This cover closes the electronics well on a small drone's back and holds a plug-in sensor turret. 60,000 a year, used outdoors.

Datum: the turret's axis on the centreline, z = 0 on the well's rim, y rearward, mm.
- Rim outline, half: corners (17.6, -59.4) R19.5, (24.8, -22) R110, (24.8, 83.6) R17. The rim's inner face lies 1.26 inside it, and its upper edge is rounded at R0.5.
- Four 1.7 mm tapping screws come from below at (±18.4, -27.8) and (±14, 72). Their seats are at z -2.5, and they stand 4.8 out of them.
- The turret (14 g) sits at z 4.8. Footprint: 29 wide, y -14.5 to 25.5, corners R14.4 in front and R5 behind. Parts under it hang within x ±12, y -12 to 23.2.
- Its two spring barbs, at x ±14.5 and y 0 to 6, reach 0.9 outward. Their upper faces start 1.9 under the seat and rise outward at 25°.
- A satellite receiver at y 50 reaches z 0.9 and must see the sky.

The receiver must see through the cover, so it is plastic: ABS, injection moulded, with a 1.2 mm crown. The crown is curved at R170 across, which stiffens it, and its edges are bevelled.

A lip 0.9 mm thick drops 1 mm into the well and centres the cover with 0.12 to 0.14 mm of play. Four bosses of 3.7 mm reach down to the screw seats. Their pilots are 5.3 mm deep, so the 4.8 mm of screw does not bottom.

The turret's seat is sunk up to 0.8 mm into the crown, 0.15 mm larger all round than the footprint, so the rim locates it. Under the opening's side edges are two ledges whose lower faces slope at 25° like the barbs. A pull on the turret therefore draws the barbs further in. The ledges face downward and the opening leaves them clear, so cavity and core part in a straight line.

The part in CadQuery (millimetres):

```python
"""Top cover, in the aircraft's coordinates: the brief's datum lies at (0, -6, 63.6)."""

import math
import cadquery as cq

WALL = 1.2
DRAFT = 1.0
ROOT_BLEND = WALL / 4
PILOT = 1.35
BOSS = 3.7
DECK_Z = 55.9
SEAM_Z = 63.6
CROWN_Z = 69.2
SPINE = [(17.6, -65.4, 19.5), (24.8, -28, 110), (24.8, 77.6, 17)]
CROWN_R, CROWN_LONG_R, CROWN_Y, COVER_BEVEL = 170, 1500, 5, 3.0
COVER_SCREWS = [(side * x, y) for x, y in ((18.4, -33.8), (14, 66)) for side in (1, -1)]  # driven from below, with the battery out
COVER_SEAT = DECK_Z + 4
GPS_AT = (0, 44, DECK_Z + WALL)
TURRET_AT = (0, -6, 68.4)
BASE = [(14.5, -14.5, 14.4), (14.5, 25.5, 5)]
BARB_DROP = 1.9
HOOK = 25


def taper(height, degrees=DRAFT):
    return abs(height) * math.tan(math.radians(degrees))


def both(half):
    """A whole outline from its +x half."""
    return [*half, *((-x, y, r) for x, y, r in reversed(half))]


def contour(corners, z=0.0, inset=0.0):
    """The closed wire round corners (x, y, radius), moved inward by inset."""
    points, turns = [cq.Vector(x, y, z) for x, y, _ in corners], []
    for k, point in enumerate(points):
        a = (point - points[k - 1]).normalized()
        b = (points[(k + 1) % len(points)] - point).normalized()
        turn = a.getAngle(b)
        corner = point + cq.Vector(-a.y - b.y, a.x + b.x, 0) * (inset / (1 + a.dot(b)))
        r = corners[k][2] - inset
        reach = r * math.tan(turn / 2)
        middle = corner + (b - a).normalized() * (r / math.cos(turn / 2) - r)
        turns.append((corner - a * reach, middle, corner + b * reach))
    edges = []
    for (start, middle, end), (following, _, _) in zip(turns, [*turns[1:], turns[0]]):
        edges.append(cq.Edge.makeThreePointArc(start, middle, end))
        edges.append(cq.Edge.makeLine(end, following))
    return cq.Wire.assembleEdges(edges)


def stack(corners, *levels):
    """A ruled loft of one outline through levels (z, inset)."""
    return cq.Workplane(obj=cq.Solid.makeLoft([contour(corners, z, inset) for z, inset in levels], True))


def prism(corners, z0, z1, inset=0.0):
    return cq.Workplane(obj=cq.Solid.extrudeLinear(contour(corners, z0, inset), [], cq.Vector(0, 0, z1 - z0)))


def crown(drop):
    """All that lies under the top cover's crowned face, lowered by drop."""
    radius = CROWN_LONG_R - drop
    edge = radius - CROWN_R + math.sqrt(CROWN_R ** 2 - 30 ** 2)
    return (
        cq.Workplane("XZ")
        .moveTo(-30, edge)
        .threePointArc((0, radius), (30, edge))
        .lineTo(30, edge - 20)
        .lineTo(-30, edge - 20)
        .close()
        .revolve(8, (0, 0, 0), (1, 0, 0))
        .rotate((0, 0, 0), (1, 0, 0), -4)
        .translate((0, CROWN_Y, CROWN_Z - CROWN_LONG_R))
    )


def cover_form(wall=0.0):
    band = SEAM_Z + 0.7
    if wall:
        form = stack(both(SPINE), (SEAM_Z - 1, wall * 1.3), (band, wall * 1.35), (band + 6.8, wall * 1.35 + 2 * COVER_BEVEL))
    else:
        form = stack(both(SPINE), (SEAM_Z, 0.1), (band, 0.15), (band + 6.8, 0.15 + 2 * COVER_BEVEL))
    return form.intersect(crown(wall))


part = cover_form().cut(cover_form(WALL))

# the turret's seat and its opening
seat = cq.Workplane("XY", origin=TURRET_AT)
part = (
    part.union(prism(both(BASE), -1.4, -0.1, -1.3).translate(TURRET_AT).intersect(cover_form(0.3)))
    .cut(prism(both(BASE), 0, 3, -0.15).translate(TURRET_AT))
    .cut(seat.center(0, BASE[1][1]).rect(3.2, 1.6).extrude(3).edges("|Z").fillet(0.4))
    .cut(prism(both(BASE), -3, 1, 2.2).translate(TURRET_AT))
    .cut(seat.workplane(offset=-3).center(0, 3).rect(29.2, 6.4).extrude(4))
)

# the ledges under which the turret's barbs hook
side, low = BASE[0][0] + 0.1, 0.1 - BARB_DROP
ledge = (
    cq.Workplane("XZ", origin=TURRET_AT)
    .workplane(offset=-6.2)
    .polyline([(side, low), (side + 1.5, low + taper(1.5, HOOK)), (side + 1.5, -0.5), (side, -0.5)])
    .close()
    .extrude(6.4)
)
part = part.union(ledge).union(ledge.mirror("YZ"))

# lip that centres it in the well, and screw bosses
lip = prism(both(SPINE), SEAM_Z - 1, SEAM_Z + 1.7, WALL + 0.2).cut(prism(both(SPINE), SEAM_Z - 2, SEAM_Z + 2, WALL + 1.1))
part = part.union(lip)
rim = part.faces("|Z").filter(lambda f: abs(f.Center().z - SEAM_Z) < 0.01).val()
part = part.newObject(rim.innerWires()[0].Edges()).fillet(0.5)

# inside, the bevel blends into the lip and the crown
part = part.edges().filter(
    lambda e: SEAM_Z + 1 < e.Center().z < SEAM_Z + 1.7 and e.BoundingBox().zlen < 0.01
).fillet(WALL)
below = cq.Vertex.makeVertex(*GPS_AT[:2], SEAM_Z)
ceiling = min(part.faces().vals(), key=lambda f: f.distance(below))
part = part.newObject(ceiling.outerWire().Edges()).fillet(WALL)

tip = COVER_SEAT + WALL
height = CROWN_Z - tip
for x, y in COVER_SCREWS:
    boss = cq.Solid.makeCone(BOSS / 2, BOSS / 2 + taper(height), height, cq.Vector(x, y, tip))
    part = part.union(cq.Workplane(obj=boss).intersect(crown(WALL / 2)))

# the roots of the bosses
part = part.edges().filter(
    lambda e: e.Center().z > SEAM_Z + 1.4
    and any(math.dist((e.Center().x, e.Center().y), screw) < 0.6 * BOSS for screw in COVER_SCREWS)
).fillet(ROOT_BLEND)

# holes for tapping screws: PILOT at half their depth
spread = taper(5.5, 0.8) / 2
for x, y in COVER_SCREWS:
    pilot = cq.Solid.makeCone(PILOT / 2 + spread, PILOT / 2 - spread, 5.5, cq.Vector(x, y, COVER_SEAT + 1))
    part = part.cut(cq.Workplane(obj=pilot))

result = part
```
